- Cell door in the grip of a child's remote control.
- Datum: the cell bay's centre, on its floor. Two AAA cells lie lengthwise, 11 mm apart, their tops 10.3 mm up.
- The opening is about 50 × 23 mm, with a 0.9 mm ledge round it, 1.4 mm below the grip's surface.
- The grip is an oval of about 32 × 26 mm; its surface is 14.8 mm up at the centre line and falls to each side. Toward the screw it swells into the remote's round head, and is about 20 mm up there.
- One end: a notch 7.8 mm wide reaches 27 mm from the centre, into a wall 1.5 mm thick.
- Other end: a screw seat 29.3 mm from the centre, 11.8 mm up. The screw has a 2.3 mm thread and a 1.6 mm neck.
- Opens only with a tool, and the screw must stay on the door.
- Survives drops with cells in; smooth to hold.
- 200,000 a year.

One screw is quick for a parent, so the other end hooks in. A 5 mm wide hook passes through the notch and bears on the inside of the wall; the door then swings down onto its ledge.

The panel is 1.4 mm thick and follows the grip's oval, so the surface runs on without a step, with 0.2 mm of play round the edge. Under it, two cross ribs end 0.4 mm above the cells. Without them there would be about 3 mm of free height at the middle, and the cells could jump out of place in a drop.

At the screw, a 6.9 mm boss reaches down to the seat. Its floor is 1.4 mm thick with a 1.8 mm hole. The 2.3 mm thread is driven through once; after that the 1.6 mm neck turns freely and the door keeps the screw.

It is moulded in ABS, in a two-plate mould whose parting follows the curved edge. The hook's leg comes out flush with the panel's edge. Only 0.15 mm further back, it would leave a groove 0.15 mm high between panel and hook that this mould cannot form.

The model, in CadQuery:

```python
"""Remote door, drawn in the remote's frame: y runs along the grip toward the head and the screw, z to the remote's right.
The datum, the cell bay's centre on its floor, lies at (-9.7, 31.5, 1.8), and up from that floor is -z."""

import math
import cadquery as cq

SKIN = 1.5
RIB = 1.2
DEEP_DRAFT = 0.6
GAP = 0.15
PILOT = 1.8
WELL_D = 5
WELL_OUT = 7.4
SEAT = 1.4
CELL_D = 10.3
CELL_L = 44.3
CELL_PITCH = 11
CONTACT_T = 0.4
PIP_H = 0.6
CELL_SPRING = dict(wire=0.45, outer=5.5, active_coils=4, free_length=8.5, fitted_length=4.4)
BAY_L = CELL_L + CELL_SPRING["fitted_length"] + PIP_H + 2 * CONTACT_T
HOOK_W = 7
LEDGE = 0.9
HEAD_R, HEAD_Y, GRIP_END, NECK_BLEND = 25, 75, 3.5, 12
GRIP_ROWS = [(0, -22.5, 3.2, 9.8), (1.2, -24.3, 5, 11.6), (GRIP_END, -25.2, 6, 12.6), (8, -25.5, 6.4, 13), (20, -25.8, 6.4, 13),
    (33, -26, 6.6, 13), (44, -26, 8, 13.4), (52, -25.6, 11.5, 15), (59, -24.6, 15.5, 17.5), (68, -21.5, 18, 20)]  # height, back, front, half width
GRIP_X, GRIP_BAY_Y, GRIP_BAY_Z, GRIP_DOOR_SCREW = -9.7, 31.5, 1.8, 60.8


def tan(angle):
    return math.tan(math.radians(angle))


def drafted(xs, ys, zs, radius=0):
    """A block, its upright edges rounded if asked; it narrows from the first height to the second."""
    width, length, depth = xs[1] - xs[0], ys[1] - ys[0], zs[1] - zs[0]
    by = depth * tan(DEEP_DRAFT)
    low = cq.Sketch().rect(width, length)
    high = cq.Sketch().rect(width - 2 * by, length - 2 * by)
    if radius:
        low = low.vertices().fillet(radius)
        high = high.vertices().fillet(radius - by)
    return (
        cq.Workplane(origin=(sum(xs) / 2, sum(ys) / 2, zs[0]))
        .placeSketch(low, high.moved(cq.Location((0, 0, depth))))
        .loft(ruled=True)
    )


def peg(start, end, d):
    """A round boss or hole at the screw, d across at its end and wider toward its start."""
    run = end - start
    return cq.Workplane(obj=cq.Solid.makeCone(d / 2 + run * tan(DEEP_DRAFT), d / 2, run,
        cq.Vector(GRIP_X, GRIP_DOOR_SCREW, start), cq.Vector(0, 0, 1)))


def block(xs, ys, zs):
    return cq.Workplane(origin=(xs[0], ys[0], zs[0])).box(xs[1] - xs[0], ys[1] - ys[0], zs[1] - zs[0], centered=False)


def bay_half_width(cells):
    return cells * CELL_PITCH / 2 + 0.2


GRIP_HOOK_Y, GRIP_DOOR_SEAT, GRIP_DOOR_T, HOOK_BACK = GRIP_BAY_Y - BAY_L / 2, -10, SKIN - 0.1, -9.4


def head_globe(radius):
    return cq.Workplane(cq.Plane(origin=(0, HEAD_Y, 0), xDir=(0, -1, 0), normal=(0, 0, 1))).sphere(radius)


def grip(inset=0):
    rows = [(y + inset * (y < GRIP_END) * (1 - y / GRIP_END), back + inset, front - inset, half - inset)
        for y, back, front, half in GRIP_ROWS]
    sections = [
        cq.Wire.makeEllipse((front - back) / 2, half, cq.Vector((back + front) / 2, y, 0), cq.Vector(0, 1, 0), cq.Vector(1, 0, 0))
        for y, back, front, half in rows
    ]
    return cq.Workplane(obj=cq.Solid.makeLoft(sections))


def remote_body(inset=0):
    """The grip and the head's globe, blended at the neck."""
    radius, centre = HEAD_R - inset, cq.Vector(0, HEAD_Y, 0)

    def at_neck(edge):
        return edge.geomType() != "CIRCLE" and abs((edge.positionAt(0.5) - centre).Length - radius) < 0.01

    return grip(inset).union(head_globe(radius)).edges().filter(at_neck).fillet(NECK_BLEND + inset)


def bay_panel(depth=24, grow=LEDGE - 0.2):
    """Fills the mouth of the two-cell bay, which opens with draft."""
    x = bay_half_width(2) + grow + depth * tan(DEEP_DRAFT)
    y = BAY_L / 2 + grow + depth * tan(DEEP_DRAFT)
    return drafted((GRIP_X - x, GRIP_X + x), (GRIP_BAY_Y - y, GRIP_BAY_Y + y), (GRIP_BAY_Z - depth, GRIP_BAY_Z), 1 + grow)


def grip_door_lobe(grow=0):
    half = WELL_OUT / 2 + GAP + grow
    return drafted((GRIP_X - half, GRIP_X + half), (50, GRIP_DOOR_SCREW + half), (-22, GRIP_DOOR_SEAT), half - 0.5)


def grip_hook_notch(grow=0):
    half = HOOK_W / 2 + 0.4 + grow
    return drafted((GRIP_X - half, GRIP_X + half), (GRIP_HOOK_Y - 2 - grow, GRIP_HOOK_Y + 5), (-16, HOOK_BACK + 0.6))


hook = (GRIP_X - HOOK_W / 2 + 1, GRIP_X + HOOK_W / 2 - 1)

door = bay_panel().union(grip_door_lobe(-0.2)).union(grip_hook_notch(-0.2))
door = door.cut(remote_body(GRIP_DOOR_T))
door = door.union(peg(-22, GRIP_DOOR_SEAT, WELL_OUT - 0.5))
door = door.union(block((hook[0] - 0.5, hook[1] + 0.5), (GRIP_HOOK_Y - 1.8, GRIP_HOOK_Y - 0.2), (-12, HOOK_BACK)))  # leg, flush with the panel's edge

# keep the cells down
rib_top, rib_h = GRIP_BAY_Z - CELL_D - 0.4, 4
flare = rib_h * tan(DEEP_DRAFT)
for y in (GRIP_BAY_Y - 10, GRIP_BAY_Y + 7):
    door = door.union(drafted((GRIP_X - 8 - flare, GRIP_X + 8 + flare), (y - RIB / 2 - flare, y + RIB / 2 + flare),
        (rib_top - rib_h, rib_top)))

door = door.intersect(remote_body())
door = door.union(
    block(hook, (GRIP_HOOK_Y - 3.2, GRIP_HOOK_Y - 1), (-12, HOOK_BACK)).intersect(remote_body(SKIN + 0.05))
)  # bears on the shell's inside
door = door.cut(peg(-24, GRIP_DOOR_SEAT - SEAT, WELL_D - 0.3))
door = door.cut(cq.Workplane(origin=(GRIP_X, GRIP_DOOR_SCREW, -15)).circle(PILOT / 2).extrude(15))

result = door
```
